Two of these make a propeller 762 mm across that turns anticlockwise, seen from above, under a spraying drone's load: 34 N of lift from each at 2,900 rpm in hover and 75 N at 4,300 rpm. Each swings on a 17.91 mm bush whose axis is 38 mm from the rotor's, in a space 14 mm high between washers, and must fold back by 93° past a 10 mm post that stands 21 mm inward of the bush. It meets dust, chemicals and the odd stalk of maize, 2,000 a year are needed, and the moulder accepts no wall over about 6 mm.

At full speed the blade's own mass, about 0.073 kg centred 0.164 m out, pulls with 0.073 x 450² x 0.164 = 2.4 kN. That decides the root. A solid block would be too thick to mould, so the root is one loop round the bush, whose ends run out into the wing as two ribs.

The eye is 29 mm across. That clears the post by 1.5 mm, or by 1.2 mm where the corners of the gate's flat swing past it, and leaves a 5.7 mm wall as moulded, 5.5 mm once the bore is reamed to 18 mm. It fills the full 14 mm of height, so the mean stress is 16 MPa and the bore's edge sees about 50. Glass-filled PA6 holds roughly 100 when moist, and takes knocks.

The wing is up to 63 mm wide seen from above. Its pitch peaks at 21° near the root, where the air meets it slowly, and falls to 9° at the tip. It rises outward by 2.2°, so that the pull works against the lift's bending at the root. Both edges keep a 1 mm land that the plastic can fill.

CAD program (CadQuery, mm):

```python
"""Blade CCW."""

import math
import cadquery as cq

LUG_D, LUG_T, LUG_HOLE, LUG_COLLAR, LUG_DRAFT = 29, 14, 18, 21.6, 0.2  # the eye sees about 50 MPa under the 2.4 kN of full speed; it is tall because its wall is as thick as can be moulded
ROOT_RIB = ((0, 0, 8.6, LUG_D / 2, LUG_T), (6, 0, 8.4, 13.1, 13), (20, 3, 7, 11.2, 8.6), (40, 14, 4, 8, 3.5))  # station, pitch angle, inner and outer side, height
BLADE_GATE = (6, 3)
BLADE_EDGE, BLADE_CONE = 1, 2.2  # land at both edges; degrees of coning
BLADE = (  # station, leading edge, trailing edge, pitch angle, thickness, share of it under the chord
    (-1, 14, -14, 0, 4, 0.5), (8, 14, -14.5, 0, 4.1, 0.5), (20, 14.5, -18, 3, 4.4, 0.5), (35, 17, -27, 12, 5.6, 0.4), (52, 20, -35, 19, 5.3, 0.3), (72, 22, -40, 21, 4.8, 0.2),
    (98, 23, -40, 20, 4.4, 0.1), (130, 22, -37, 17.5, 4.2, 0.1), (170, 20, -33, 15, 4, 0.1), (210, 18, -28, 13, 3.6, 0.1), (250, 15, -23, 11.5, 3.2, 0.1),
    (285, 12, -19, 10.5, 2.8, 0.1), (315, 9, -16, 9.5, 2.4, 0.1), (333, 7, -14, 9, 2.1, 0.1), (343, 3, -12, 9, 1.8, 0.1))


def tan(degrees):
    return math.tan(math.radians(degrees))


def half_section(plane, d):
    """The outline that is revolved for a round piece with draft both ways from its middle."""
    points = [(0, -LUG_T / 2), (d / 2 - LUG_DRAFT, -LUG_T / 2), (d / 2, 0), (d / 2 - LUG_DRAFT, LUG_T / 2), (0, LUG_T / 2)]
    return cq.Workplane(plane).polyline(points).close()


def chord_point(row, y):
    """Where the chord of this station passes y."""
    x, angle = row[0], row[3]
    return cq.Vector(x, y, y * tan(angle) + max(x - BLADE[2][0], 0) * tan(BLADE_CONE))


def aerofoil(row):
    _, nose, tail, _, thick, under = row
    crest, fullness = (1, 0.35) if under == 0.5 else (0.7, 0.8)  # the root is symmetric and full; further out it is thickest near the nose
    shares = (0, 0.04, 0.13, 0.28, 0.46, 0.64, 0.8, 0.92, 1)
    sides = [[chord_point(row, nose + (tail - nose) * u) + cq.Vector(0, 0, way * (BLADE_EDGE / 2 + part * (thick - BLADE_EDGE) * max(4 * u**crest * (1 - u**crest), 0) ** fullness)) for u in shares]
             for way, part in ((1, 1 - under), (-1, under))]
    top, bottom = (cq.Edge.makeSpline(side, parameters=list(range(9))) for side in sides)
    return cq.Wire.assembleEdges([top, cq.Edge.makeLine(sides[0][-1], sides[1][-1]), bottom, cq.Edge.makeLine(sides[1][0], sides[0][0])])


def rib_section(x, angle, inner, outer, height, side):
    top = [(inner + LUG_DRAFT, height / 2), (outer - LUG_DRAFT, height / 2)]
    corners = [(inner, 0), *top, (outer, 0), *((y, -z) for y, z in reversed(top))]
    return cq.Wire.makePolygon([chord_point((x, 0, 0, angle), side * y) + cq.Vector(0, 0, z) for y, z in corners], close=True)


def make_blade_ccw():
    """The eye is one unbroken loop round the bush; its two ends run out into the wing as ribs."""
    wing = cq.Solid.makeLoft([aerofoil(row) for row in BLADE])
    ribs = [cq.Solid.makeLoft([rib_section(*row, side) for row in ROOT_RIB], True) for side in (1, -1)]
    eye = half_section("YZ", LUG_D).revolve(180, (0, 0, 0), (0, 1, 0))  # the half away from the wing
    collar = half_section("XZ", LUG_COLLAR).revolve(360, (0, 0, 0), (0, 1, 0))
    blade = eye.union(collar).union(cq.Workplane(obj=wing))
    for rib in ribs:
        blade = blade.union(cq.Workplane(obj=rib))
    gate = cq.Workplane("XY").box(2, *BLADE_GATE).translate((1 - LUG_D / 2, 0, 0))
    hole = cq.Workplane("XY").circle(LUG_HOLE / 2).extrude(LUG_T, both=True)
    return blade.union(gate).cut(hole)


result = make_blade_ccw()
```
